- Supports one end of a small worm's shaft in a finger drive and takes the worm's thrust.
- Datum: the middle of the worm, on its axis. The worm's ends lie at ±3.5 mm, and its solid core is 5.45 mm across.
- The aluminium frame's window faces lie at ±4.35. Beyond the face is a reamed seat, 4.5 H7, through a wall 1.95 mm thick.
- The bearing at the other end stands 0.81 mm into the window.
- Shaft journal: 2.99 mm, hardened and ground, up to 350 rpm in short strokes, greased.
- Thrust up to 150 N. The worm needs a little end float, never zero and at most 0.15 mm.
- Five per hand, 1,250 a year.

Thrust and rotation meet on one small face, so the bush has a flange and is turned from phosphor bronze, which runs well on hardened steel with grease.

The flange is 5.4 mm across, just inside the worm's 5.45 mm core, so its whole face bears. Its area is π/4 × (5.4² - 3.03²) = 15.7 mm², and 150 N presses it with 9.6 MPa. It is 0.81 mm thick: 8.7 - 7 - 2 × 0.81 leaves 0.08 mm of float. The thrust face is held to 0.01 mm and cut in a second holding, with the flange against the collet.

The body is 4.535 mm across for a press fit and 1.9 mm long, so it stays inside the 1.95 mm wall. A chamfer leads it in. The bore is 3.03 mm, which leaves running play after pressing has closed it a little.

The part in OpenSCAD (millimetres):

```openscad
// Far bush. Its flange takes the worm's thrust.
//
// The origin is on the axis at the window's face, 4.35 from the worm's middle; z points away from the worm.

$fn = 96;

WORM_L = 7;
SHAFT_D = 3;
RUN = 0.03;
BUSH_D = 4.5;
BUSH_PRESS = 0.035;
BUSH_L = 1.9;
BUSH_FLANGE_D = 5.4;
END_FLOAT = 0.08;
WINDOW = 8.7;
BUSH_FLANGE = (WINDOW - WORM_L - END_FLOAT) / 2;
BUSH_CHAMFER = 0.2;
journal = SHAFT_D;

module bush() {
    bore_r = (journal + RUN) / 2;
    body_r = (BUSH_D + BUSH_PRESS) / 2;
    flange_r = BUSH_FLANGE_D / 2;

    rotate_extrude()
        polygon([
            [bore_r, -BUSH_FLANGE],
            [flange_r, -BUSH_FLANGE],
            [flange_r, 0],
            [body_r, 0],
            [body_r, BUSH_L - BUSH_CHAMFER],
            [body_r - BUSH_CHAMFER, BUSH_L],
            [bore_r, BUSH_L]
        ]);
}

bush();
```
